We need the moving valve member of an air regulator, which opens by rising 3 mm and must hardly react when the supply swings between 8 and 20 bar. From the seat, a flat land 31 to 32 mm across with outlet air inside it and supply air outside, a fixed guide of 31.5 mm bore begins 8.7 mm up, in which a 28 × 2 mm O-ring slides; a rubber ring, 35 mm outside, 27 mm inside and 1.5 mm thick, is moulded into the underside and sinks 0.3 mm on to the land. A stem pushes from below with a 9.92 mm shoulder and a 6 mm pin, held by a circlip 5 mm above that shoulder and guided separately, while a spring 24 mm outside and 19 mm inside presses down with up to 143 N; proof is 30 bar, and the need is 3,000 a year.

A plain valve disc would feel a 12 bar swing on 779 mm², or 935 N. Here a piston sealing at 31.5 mm, the middle of the land, rises from the disc, and a 2 mm hole brings outlet pressure behind it. Even if the rubber seals only at the land's outer edge, 25 mm² is left unbalanced, or 30 N.

It is turned from brass C360, which machines to the close fit the piston needs: 31.42 mm in the 31.5 mm bore. The disc is 38 mm across and 5 mm thick, with a recess for the rubber.

A 25 mm pocket holds the spring upright. The hole lies 7.5 mm off the axis, between circlip and spring, so neither covers it. Under the O-ring groove the wall is 1.5 mm, and 30 bar from outside gives 3.0 × 14/1.5 = 28 MPa.

The stem's 6 mm pin has a 6.5 mm hole. It can float sideways, so the two guides don't bind.

The part in FreeCAD (millimetres):

```python
"""Poppet, as fitted; z = 0 is its underside, which lies 0.3 mm below the seat's land when shut."""

import FreeCAD as App
import Part
from FreeCAD import Vector

SLIDING_SQUEEZE = 0.125


class Ring:
    """An O-ring and the room that it takes."""

    def __init__(self, bore, cord, squeeze):
        self.bore = bore
        self.gland = bore + 2 * (1 - squeeze) * cord
        self.width = 1.5 * cord


POPPET_D, POPPET_T, POPPET_H, POCKET_D, BALANCE_X, BALANCE_D = 38, 5, 24, 25, 7.5, 2
POPPET_SEAL = (35, 27, 1.5)
POPPET_RING, POPPET_RING_Z = Ring(28, 2, SLIDING_SQUEEZE), 19  # as wide as the middle of the seat's land, which balances the poppet
PLAY = 0.08
PIN_HOLE = 6.5


def groove(root, z, width):
    return washer(root + 12, root, width).translated(Vector(0, 0, z))


PISTON_R = (POPPET_RING.gland - PLAY) / 2
POPPET_GROOVE = (POPPET_RING.bore, POPPET_RING_Z, POPPET_RING.width)


def washer(d, hole, thickness):
    return Part.makeCylinder(d / 2, thickness).cut(Part.makeCylinder(hole / 2, thickness))


def make_poppet_seal():
    return washer(*POPPET_SEAL)


flange = Part.makeCylinder(POPPET_D / 2, POPPET_T)
piston = Part.makeCylinder(PISTON_R, POPPET_H - 0.5 - POPPET_T, Vector(0, 0, POPPET_T))
tip = Part.makeCone(PISTON_R, PISTON_R - 0.5, 0.5, Vector(0, 0, POPPET_H - 0.5))
poppet = flange.multiFuse([piston, tip]).removeSplitter()

poppet = poppet.cut(groove(*POPPET_GROOVE))
poppet = poppet.cut(make_poppet_seal())

pocket = Part.makeCylinder(POCKET_D / 2, POPPET_H - POPPET_T + 1, Vector(0, 0, POPPET_T))
pin_hole = Part.makeCylinder(PIN_HOLE / 2, POPPET_H + 2, Vector(0, 0, -1))
balance_hole = Part.makeCylinder(BALANCE_D / 2, POPPET_H + 2, Vector(BALANCE_X, 0, -1))
for hole in (pocket, pin_hole, balance_hole):
    poppet = poppet.cut(hole)

result = poppet.removeSplitter()
Part.show(result)
```
